A small propeller is driven by a gear wheel below it, and this shaft joins the two. Heights are from the lower bush's underside, z up.

The shaft runs in two oil-soaked bronze bushes with 2.00 mm bores, each 2 mm long, at z = 0 to 2 and 12 to 14. The wheel's blind bore opens at z = -0.1 and ends at -3.2. The propeller hub's bore opens at z = 14.3 and ends at 19.5. Both are acetal, 1.75 ±0.035 mm, and must hold by pressing alone. The shaft goes up through the bushes with the wheel on it; the hub is pressed on last.

It carries 4 mN m at up to 6,450 rpm and 0.32 N of lift, in damp air. Yearly need: 400,000.

The shaft is a plain pin 22.7 mm long, the distance between the two bores' ends. Wheel and hub bottom on it, so its length sets the end play at 0.4 mm and no circlip is needed.

The journal is 1.96 mm, which leaves 0.04 mm for oil in the bushes. Both ends step down to 1.8 mm over the crests of a knurl. They pass the bushes freely and bite into the acetal: with crests of 1.8 to 1.825 mm the fit is 0.015 to 0.11 mm tight over all limits. Torsion in the ends is small, 16 x 4 / (π x 1.8³) = 3.5 MPa. A taper 0.3 mm long at each end starts the press.

At 400,000 a year, cutting from drawn wire and forming the ends wastes no chips. Through-feed grinding then finishes the journal. Stainless 304 stands the damp without plating.

The model, in CadQuery:

```python
"""Rotor shaft. Here z = 0 lies 2.5 above the lower bush's underside."""

import cadquery as cq

JOURNAL_D = 1.96
KNURL_D = 1.8
SHAFT_Z = (-5.7, 17)
GEAR_Z = -6.6
GEAR_HUB_L = 4
HUB_Z = 11.8


def shaft_profile(journal=JOURNAL_D):
    """r, z of a plain pin with a knurled seat at each end."""
    (foot, top), seat, shoulder = SHAFT_Z, KNURL_D / 2, GEAR_Z + GEAR_HUB_L
    return [(0, foot), (seat - 0.15, foot), (seat, foot + 0.3), (seat, shoulder), (journal / 2, shoulder + 0.2), (journal / 2, HUB_Z - 0.2), (seat, HUB_Z), (seat, top - 0.3), (seat - 0.15, top), (0, top)]


result = (
    cq.Workplane("XZ")
    .polyline(shaft_profile())
    .close()
    .revolve(360, (0, 0, 0), (0, 1, 0))
)
```
